Each idler shaft of a toy crawler needs something that keeps it from being pulled out with its wheel. Measure outwards from the vehicle's middle plane, in mm.

The steel shaft ends at 0.8. From there to 8.8 it is reduced to 2.8 and knurled; beyond, it is 3.0. A middle rib has its face at 0.69, and a bearing rib with a 3.15 hole has its inner face at 9.0. Both are ABS. Between 4.1 and 5.6 stands a V-shaped cradle whose flanks pass 3.6 from the axis; it holds your piece while the shaft is pressed in from outside.

The shaft turns at about 106 rpm. A child may pull the wheel outwards with 90 N. 200,000 a year, and nobody will grease it.

The piece fills the gap between two ribs, turns with the shaft and rubs on ABS without grease. Acetal does that well, and it is springy enough to keep its grip on a knurl. I mould it as a plain sleeve.

It is 8 mm long, the full length of the knurl, and runs from 0.8 to 8.8. That leaves about 0.1 mm at the middle rib and 0.2 at the bearing rib. The bore is 2.76, so the knurl bites, and a 0.3 mm lead-in guides the shaft.

Outside it grows from 6.8 to 7.0 mm, which is the draft and still fits the cradle. The wide end faces the bearing rib, where a pull on the wheel arrives: 90 N on about 30 mm² is 3 MPa. Whether the knurl itself holds 90 N is to be tested.

CAD program (FreeCAD, mm):

```python
"""Axle collar. z = 0 is its inner end, 0.8 from the vehicle's middle plane; z runs outwards along the shaft."""

import FreeCAD as App
import Part
from FreeCAD import Vector

SHAFT_PRESS = 2.76
KNURL_L = 8

collar = Part.makeCone(3.4, 3.5, KNURL_L)
bore = Part.makeCylinder(SHAFT_PRESS / 2, KNURL_L)
lead_in = Part.makeCone(SHAFT_PRESS / 2, SHAFT_PRESS / 2 + 0.3, 0.3, Vector(0, 0, KNURL_L - 0.3))
collar = collar.cut(bore).cut(lead_in)

result = collar
Part.show(result)
```
